Hobby users hold flat work on a router's slotted table with small clamps. This is the bar that presses on the work; each machine comes with four, so 40,000 are made a year.

- An M6 bolt rises from the table and a wing nut pulls the bar down. Hand-tight, at about 1 N m, that is 830 N.
- The bar's front end rests on the work. Its back end is held level by an M5 screw standing on the table, set by hand to the work's thickness.
- The bolt can only stand in table slots 45 mm apart, so the bar must slide at least 15 mm over it to reach the work.
- It lies close to the cutter's path: keep it low and short.
- It will be dropped, and handled with damp hands.

A flat bar with one long hole and one threaded hole does the job, and at 40,000 a year stamping is the cheapest way to make it. It is S355 steel, 54 x 20 x 5 mm, tumbled to take off the burrs and zinc plated against rust.

The slot is 26 x 6.6 mm, which lets the M6 bolt shift by about 20 mm. Not all of that can be used: the nut's wings reach 15 mm out, and with work over 20 mm thick the 9.5 mm head of the M5 screw stands level with them. To turn the nut, the bolt must then stay 19.8 mm from that screw, which leaves a slide of 17.2 mm. A 50 mm bar, with the M5 hole 4 mm nearer the slot, would leave only 13.2 mm, 1.8 mm less than needed. The M5 hole is 8 mm from the back end. It is drilled after stamping, as a 4.2 mm punch would soon break in 5 mm of this steel. It is tapped straight into the bar, and 5 mm of steel gives six turns of thread, so no separate nut is needed.

The thickness follows from bending. The worst case has the bolt midway between the front end and the jack screw, which are 46 mm apart: 830 x 46 / 4 = 9,545 N mm. Beside the slot 13.4 mm of width is left, so the stress is 9,545 / (13.4 x 5² / 6) = 171 MPa, under half the steel's yield.

The model, in build123d:

```python
"""Clamp plate."""

from build123d import *

CLAMP_PLATE, CLAMP_CORNER, CLAMP_SLOT, CLAMP_SLOT_X, CLAMP_JACK_X = (54, 20, 5), 3, (26, 6.6), -8, 19  # the wing nut turns clear of the jack screw's head over 17.2 mm of slide

with BuildPart() as plate:
    with BuildSketch():
        RectangleRounded(*CLAMP_PLATE[:2], CLAMP_CORNER)
        with Locations((CLAMP_SLOT_X, 0)):
            SlotOverall(*CLAMP_SLOT, mode=Mode.SUBTRACT)
        with Locations((CLAMP_JACK_X, 0)):
            Circle(2.5, mode=Mode.SUBTRACT)
    extrude(amount=CLAMP_PLATE[2])

result = plate.part
```
